- In a pipette's shaft, the return spring sits well above the piston seal. This part carries the spring's force down to the seal and must lose none of it on the way.
- Datum: the seal's upper face, 5 mm across with a funnel 2.6 mm wide in the middle.
- Spring: 6 mm outside, 5 mm inside, stands 22.95 mm above the datum and presses with 3.7 to 5.7 N.
- Shaft bore: 5.2 mm at the datum, widening to 5.6 mm at 20.95 mm. There a step leads out to 6.8 mm.
- Piston: 1.62 mm thick, slides through the middle without touching. On assembly it comes from above and has to find the funnel.
- The piston's holder comes down to 24.45 mm above the datum.
- Drops in and out by hand for cleaning; steam at 121 °C.
- 50,000 pieces a year.

A stiff tube does this job. PPS-GF40 keeps its length in steam, and moulding forms tube and flange in one shot.

The flange is 6.4 mm across and 1.5 mm thick, wider than the 6 mm spring. Its underside stays 0.5 mm above the shaft's step. If it landed there, the shaft would take the force and the seal would sit loose.

The tube narrows from 5.3 to 4.85 mm toward the seal. This is its draft, and it follows the shaft's own taper, with about 0.3 mm of play all the way. The foot presses on some 13 mm² of the seal: 5.7/13 = 0.4 MPa, gentle enough for a soft seal.

The bore narrows too, from 2.4 mm at the top to 1.9 mm at the foot. The piston runs free, and its point is led into the 2.6 mm funnel.

One side of the flange is cut flat. The gate's stub sits there, 0.6 mm from the shaft's wall, and cannot jam.

The part in CadQuery (millimetres):

```python
"""Seal sleeve."""

import math

import cadquery as cq

DRAFT = 0.6
GATE_ROOM = 0.6
PISTON_D = 1.62
FLANGE_T = 1.5
CUP_BORE = 6.8
SEAT_H = -45
SEAT_D = 5.2
BUSH_L = 1.25
BUSH_FLANGE_T = 0.8
SEAT_FLANGE_D = 6.4
RETURN_H = -20


def narrowed(d, height):
    """Radius of a round boss or hole, d across at the start, after height of draft."""
    return d / 2 - height * math.tan(math.radians(DRAFT))


SEAL_TOP = SEAT_H + BUSH_L + BUSH_FLANGE_T

length = RETURN_H - SEAL_TOP
body_l = length - FLANGE_T
body_d = SEAT_D + 0.1
bore_d = PISTON_D + 0.8

sleeve = (
    cq.Workplane("XZ")
    .polyline(
        [
            (narrowed(bore_d, length), 0),
            (narrowed(body_d, body_l), 0),
            (body_d / 2, body_l),
            (SEAT_FLANGE_D / 2, body_l),
            (SEAT_FLANGE_D / 2, length),
            (bore_d / 2, length),
        ]
    )
    .close()
    .revolve(360, (0, 0), (0, 1))
)

# a flat keeps the gate off the shaft's bore
flat = (
    cq.Workplane("YZ", origin=(CUP_BORE / 2 - GATE_ROOM, 0, length))
    .rect(SEAT_FLANGE_D, 4 * FLANGE_T)
    .extrude(SEAT_FLANGE_D)
)

result = sleeve.cut(flat)
```
